Each forearm of a 385 mm tall display robot ends in a hand without moving fingers, which holds light objects of up to 50 g and takes the knocks when the robot falls. It bolts to a flat bracket 2.2 mm thick, with four M2 by 6 screws on a 16 mm circle whose heads lie on the bracket's side. From that face the fingertips should reach 60 to 70 mm. The same piece must fit left and right, with the palm toward the body. Production is 6,000 a year.

Without moving fingers, an open scoop is the simplest shape that can cradle an object. It is symmetrical about its middle plane, so one piece fits both arms. It reaches 63 mm and is about 34 mm wide at the wrist.

The load is tiny: 0.5 N x 63 mm = 32 N mm. Falls matter more, so it is PC with a 2.2 mm wall. The mould parts along the scoop's rim, and slides form the wrist's holes and the eyes in the flanks.

Three ribs across the palm, about 2 mm high, keep an object from sliding. Shallow grooves on the back suggest fingers.

The nuts must go inside the hand. They slide into three channels in the wrist wall, open toward the palm; the middle channel holds two. The channels are 4.15 mm wide at their closed ends and widen toward the rim, the outer two by 0.6° a side and the middle one by 0.15°. Three nuts lie near those ends, in 4.2 mm, and can't turn. The fourth lies near the rim in the middle channel, where 0.6° would leave 4.15 + 2 x 18.4 x tan 0.6° = 4.54 mm. An M2 nut may measure only 4.32 mm over its corners, so it could turn with its screw. At 0.15° the channel is 4.25 mm wide there and holds the nut. Flanks with so little draft need a polished core.

The part in build123d (millimetres):

```python
"""Hand. A scoop that opens toward the body: z from the wrist, y outward."""

import functools
import math
from build123d import *

WALL = 2.2
DRAFT = 0.6
SLOPE = math.tan(math.radians(DRAFT))
GRID = 8  # radius of the wrist's screw circle, and pitch of the finger grooves
M2_HOLE = 2.3
M2_TRAP = 4.15
TRAP_FLOOR = 1.8
LONG_TRAP_DRAFT = 0.15  # flanks of the channel that holds two nuts, on a polished core
CROSS = [(GRID, 0), (0, GRID), (-GRID, 0), (0, -GRID)]
BASE_T = 3
HAND_PLAN = [(17, -5), (16, 40), (11, 68)]  # half width, along the forearm
HAND_BACK = [(12.5, 0), (15, 32), (12, 47), (2, 63)]  # outward, along the forearm
HAND_EYE_AT, HAND_EYE_L, HAND_EYE_D, HAND_HOLE_AT = (7.5, 41), 6, 3, (-2, 12)
HAND_EDGE = [(-1, 63.2), (4, 47), (4, 37), (-2, 29), (-11, 10), (-12.5, 4), (-12.5, 0)]
CUT, KEEP = Mode.SUBTRACT, Mode.INTERSECT


def outline(points, plane=Plane.XY, radius=0, inset=0):
    with BuildSketch(plane) as sketch:
        area = sum(a[0] * b[1] - a[1] * b[0] for a, b in zip(points, [*points[1:], points[0]]))
        Polygon(*(points if area > 0 else points[::-1]), align=None)
        if inset:
            offset(amount=-inset, kind=Kind.INTERSECTION)
        if radius:
            fillet(sketch.vertices(), radius)
    return sketch.sketch


def both_halves(half):
    return [*half, *[(-u, v) for u, v in reversed(half)]]


def corners(width, height, centre=(0, 0)):
    return [(centre[0] + u * width / 2, centre[1] + v * height / 2) for u, v in ((-1, -1), (1, -1), (1, 1), (-1, 1))]


def prism(points, plane, start, end, mode=Mode.ADD, radius=0):
    extrude(outline(points, plane.offset(start), radius), amount=end - start, dir=plane.z_dir, mode=mode)


def block(xs, ys, zs, mode=Mode.ADD, radius=0):
    prism([(xs[0], ys[0]), (xs[1], ys[0]), (xs[1], ys[1]), (xs[0], ys[1])], Plane.XY, *zs, mode, radius)


def drafted(points, plane, start, end, mode=Mode.ADD, radius=0, angle=DRAFT, inset=0):
    """An outline that narrows by the draft angle from start to end."""
    lean = abs(end - start) * math.tan(math.radians(angle))
    loft([outline(points, plane.offset(start), radius, inset), outline(points, plane.offset(end), radius and max(radius - lean, 0.3), inset + lean)], ruled=True, mode=mode)


def rounds(spots, diameter, plane, start, end, mode=Mode.ADD, angle=0):
    """Bosses or holes from start to end, narrowing by the draft angle."""
    way, length = plane.z_dir * math.copysign(1, end - start), abs(end - start)
    with Locations(*[Plane(plane.from_local_coords((*spot, start)), x_dir=plane.x_dir, z_dir=way) for spot in spots]):
        stand = (Align.CENTER, Align.CENTER, Align.MIN)
        if angle:
            Cone(diameter / 2, diameter / 2 - length * math.tan(math.radians(angle)), length, align=stand, mode=mode)
        else:
            Cylinder(diameter / 2, length, align=stand, mode=mode)


def hand_side(inset=0):
    wrist, knuckle, finger, tip = [(y - inset * k, z) for (y, z), k in zip(HAND_BACK, (1, 1, 1.1, 1.4))]
    with BuildSketch(Plane.YZ) as sketch:
        with BuildLine():
            Polyline(tip, (-20, tip[1] + 1), (-20, 0), wrist, knuckle)
            ThreePointArc(knuckle, finger, tip)
        make_face()
    return sketch.sketch


@functools.cache
def hand_body(inset=0):
    plan = both_halves(HAND_PLAN)
    with BuildPart() as body:
        drafted(plan, Plane.XZ, 13, -16, angle=1, inset=inset)
        extrude(hand_side(inset), amount=25, both=True, mode=KEEP)
    return body.part


def hand_eyes():
    """The slot near the fingers and the hole near the wrist, in both flanks."""
    with BuildSketch(Plane.YZ) as sketch:
        with Locations(HAND_EYE_AT):
            SlotOverall(HAND_EYE_L, HAND_EYE_D, rotation=90)
        with Locations(HAND_HOLE_AT):
            Circle(M2_HOLE / 2)
    return sketch.sketch


with BuildPart() as hand:
    add(hand_body())
    with BuildPart(mode=CUT):
        add(hand_body(WALL))
        prism([(-14, -1), (16, -1), (16, BASE_T + 0.5), (-14, BASE_T)], Plane.YZ, -25, 25, CUT)
        for y, z in ((10, 20), (10.8, 33), (7.5, 47)):  # grip ribs
            prism([(y, z - 0.6), (y, z + 0.6), (16, z + 0.8), (16, z - 0.8)], Plane.YZ, -25, 25, CUT)
    prism([*HAND_EDGE, (-12.5, -1), (-21, -1), (-21, 66), (-1, 66)], Plane.YZ, -25, 25, CUT)
    with BuildPart(mode=CUT):  # grooves between the fingers
        for x in (-GRID, 0, GRID):
            block((x - 0.7, x + 0.7), (0, 20), (22, 56))
        extrude(hand_side(0.6), amount=25, both=True, mode=CUT)
    for x, y, draft in ((-GRID, 0, DRAFT), (0, GRID, LONG_TRAP_DRAFT), (GRID, 0, DRAFT)):  # channels that hold the nuts, with the draft of their flanks
        centre, length = (x, TRAP_FLOOR + (y + 2.4) * SLOPE + 1.5), y + 2.4 + 14
        mouth = corners(M2_TRAP + 2 * length * math.tan(math.radians(draft)), 3 + 2 * length * SLOPE, centre)
        loft([outline(corners(M2_TRAP, 3, centre), Plane.XZ.offset(-y - 2.4)), outline(mouth, Plane.XZ.offset(14))], ruled=True, mode=CUT)
    rounds(CROSS, M2_HOLE, Plane.XY, 0, BASE_T, CUT)
    extrude(hand_eyes(), amount=25, both=True, mode=CUT)

result = hand.part
```
